A motor's current has to get from a circuit board to a brush arm inside the can. This piece makes the link, one for each pole: 200,000 a year.

Take the underside of the plastic holder as zero. The piece is pushed up through a slot of 2.74 × 0.47 mm that grips over 2 mm and is wider above. The board lies from 4.8 to 6.0 mm, with a slot of 3.3 × 1.0 mm, and is soldered to the piece. The upper end is to be a standard 2.8 × 0.5 mm tag.

Below zero, the brush arm's root lies flat against it. That is bronze strip, 0.15 mm thick and 2.5 mm high, from 0.5 to 3.0 mm down. The joint must survive the soldering of the board a few millimetres away. Current is 0.6 A, and 3 A in a jam.

Flat brass strip, 0.5 mm thick, gives the standard tag with no bends, so each piece is one blanking stroke. C260 solders well. It is left bare, because the arm is joined by spot welds, which don't soften when the board is soldered.

The tag is 2.8 mm wide, 0.06 mm more than its slot, and so holds itself during assembly. It is 8 mm long and stands 2 mm above the board for the solder. Its end has 0.8 mm corners, which lead it into the slots, and a 1.2 mm hole.

Below, the foot widens to 5 mm. Its shoulders stop against the holder, and with the board soldered on above, the piece can't move either way. The foot is 3.4 mm high, so it backs the whole height of the arm's root. In a jam the tag carries 3 / 1.4 = 2.1 A/mm².

The model, in build123d:

```python
"""Terminal. Flat in x and y; y = 0 is the shoulder under the holder's floor. The board, soldered on above the holder, locks it in."""

from build123d import *

TAG_W = 2.8
TAG_T = 0.5
TAG_L, TAG_HOLE, TAG_CORNER, TAG_FOOT_W, TAG_FOOT_H = 8, 1.2, 0.8, 5, 3.4

with BuildPart() as terminal:
    with BuildSketch() as blank:
        Rectangle(TAG_FOOT_W, TAG_FOOT_H, align=(Align.CENTER, Align.MAX))
        Rectangle(TAG_W, TAG_L, align=(Align.CENTER, Align.MIN))
        fillet(blank.vertices().group_by(Axis.Y)[-1], TAG_CORNER)
        with Locations((0, TAG_L - TAG_W / 2)):
            Circle(TAG_HOLE / 2, mode=Mode.SUBTRACT)
    extrude(amount=TAG_T)

result = terminal.part
```
